Job: hold a 0.5 kg safety laser scanner ahead of a vehicle's end plate, steady enough that its beam doesn't wander when the vehicle crosses floor joints.

Heights are from the floor, widths from the scanner's centre line, and distances forward from the plate's outer face. The plate offers two M6 threads at ±30, height 192. The scanner's flat back must stand 116 mm forward, with its base at height 257. It has four M4 threads at ±25, 12 and 38 mm above its base. A 14 mm plug sticks out 16 mm behind it, on the centre line and 25 mm above the base.

Allow for 5 g shocks. Indoor, dusty. 240 a year.

The fixing lies low on the plate and the scanner high and forward, so one strip with two opposite bends joins them: a foot, a level arm at height 222, and an upright. Laser-cut and bent S235, zinc plated, needs no welding.

Stiffness sets the 6 mm thickness, not strength. At 5 g the scanner gives about 25 N x 150 mm = 3.75 N m, and the bracket's own 1.06 kg another 52 N x 68 mm = 3.5 N m: together only 12 MPa in the 100 mm wide strip. Under both weights the scanner tilts by roughly 0.02°.

The upright's front face lies 116 mm forward and ends at height 304, just above the upper screws. An 18 mm hole passes the 14 mm plug. Clearance holes of 6.6 and 4.5 mm leave a little room to square the scanner. Inside bend radii equal the sheet thickness.

The model, in CadQuery:

```python
"""Scanner bracket."""

import cadquery as cq

CLEAR = {3: 3.4, 4: 4.5, 5: 5.5, 6: 6.6, 8: 9, 10: 11, 12: 13.5}  # ISO 273 clearance holes
SCANNER_Z = 257
SCANNER_BACK = 116
SCANNER_HOLES = [(y, z) for y in (-25, 25) for z in (12, 38)]  # four M4
STAY_T = 6
SCANNER_STAY_W = 100
SCANNER_BRACKET_HOLES = [(-30, 192), (30, 192)]


def shifted(points, du, dv):
    return [(u + du, v + dv) for u, v in points]


SCANNER_PLUG = (0, 25)

step, front = 222, STAY_T - SCANNER_BACK
bottom, top = step - 44, SCANNER_Z + 47

bracket = (
    cq.Workplane("XZ")
    .polyline([
        (0, bottom),
        (0, step),
        (front, step),
        (front, top),
        (front - STAY_T, top),
        (front - STAY_T, step - STAY_T),
        (-STAY_T, step - STAY_T),
        (-STAY_T, bottom),
    ])
    .close()
    .extrude(SCANNER_STAY_W / 2, both=True)
)

# bends: inside radius STAY_T, outside radius one thickness more
for x, z, radius in [
    (-STAY_T, step - STAY_T, STAY_T),
    (0, step, 2 * STAY_T),
    (front, step, STAY_T),
    (front - STAY_T, step - STAY_T, 2 * STAY_T),
]:
    bracket = bracket.edges(cq.selectors.NearestToPointSelector((x, 0, z))).fillet(radius)

bracket = (
    bracket
    .copyWorkplane(cq.Workplane("YZ"))
    .pushPoints(SCANNER_BRACKET_HOLES)
    .hole(CLEAR[6], STAY_T)
    .copyWorkplane(cq.Workplane("YZ", origin=(front, 0, 0)))
    .pushPoints(shifted(SCANNER_HOLES, 0, SCANNER_Z))
    .hole(CLEAR[4], STAY_T)
    .copyWorkplane(cq.Workplane("YZ", origin=(front, 0, 0)))
    .pushPoints(shifted([SCANNER_PLUG], 0, SCANNER_Z))
    .hole(18, STAY_T)
)

result = bracket
```
